This member runs along the bottom edge of a van's welded aluminium body cage, one on each side, and ties the floor's cross joists together. The joists are 40 x 40 mm tube and butt on its inner face, centred 20, 599, 1,063, 1,549 and 1,877 mm from its rear end. Corner posts 40 mm wide stand on it at the first and last of these. A floor sheet laps its top, level with the joists' tops, and a side panel is bonded along its flat outer face. Wheel guards and skirt hangers are fixed under it. All joists rest on the chassis except the one at 1,063, which brings 0.9 kN down onto each side in a bump. It sits inside the skin but can get damp. Yearly need: 120.

Flat faces are needed on all four sides, for joists, posts and floor, adhesive, and the parts that hang below, so a square tube suits. I make it 40 x 40 so that it lies flush with the joists above and below, and 1,897 mm long, which carries it to the outer edges of both end posts.

The unsupported joist loads it between its neighbours, 950 mm apart. The moment is 900 x 464 x 486 / 950 = 214 N m. With a 3 mm wall the section modulus is about 5,100 mm³, so the stress is 42 MPa. That is modest enough for 6063-T6, which loses much of its strength beside a weld. The same alloy as the joists makes the TIG welding simple.

The piece needs only two square saw cuts, with no holes to weaken it. Bare aluminium is enough behind the skin.

CAD program (FreeCAD, mm):

```python
"""Sill."""

import FreeCAD as App
import Part
from FreeCAD import Vector

DOOR_REAR = -1159
DOOR_FRONT = 698
TUBE = 40


def box_tube(w, h, wall, length):
    """Rectangular tube along x about the origin, w along y."""
    outer = Part.makeBox(length, w, h, Vector(-length / 2, -w / 2, -h / 2))
    inner = Part.makeBox(length, w - 2 * wall, h - 2 * wall, Vector(-length / 2, wall - w / 2, wall - h / 2))
    return outer.cut(inner)


SILL_Y = (DOOR_REAR - TUBE / 2, DOOR_FRONT + TUBE / 2)


def make_sill():
    return box_tube(TUBE, TUBE, 3, SILL_Y[1] - SILL_Y[0])


result = make_sill()
Part.show(result)
```
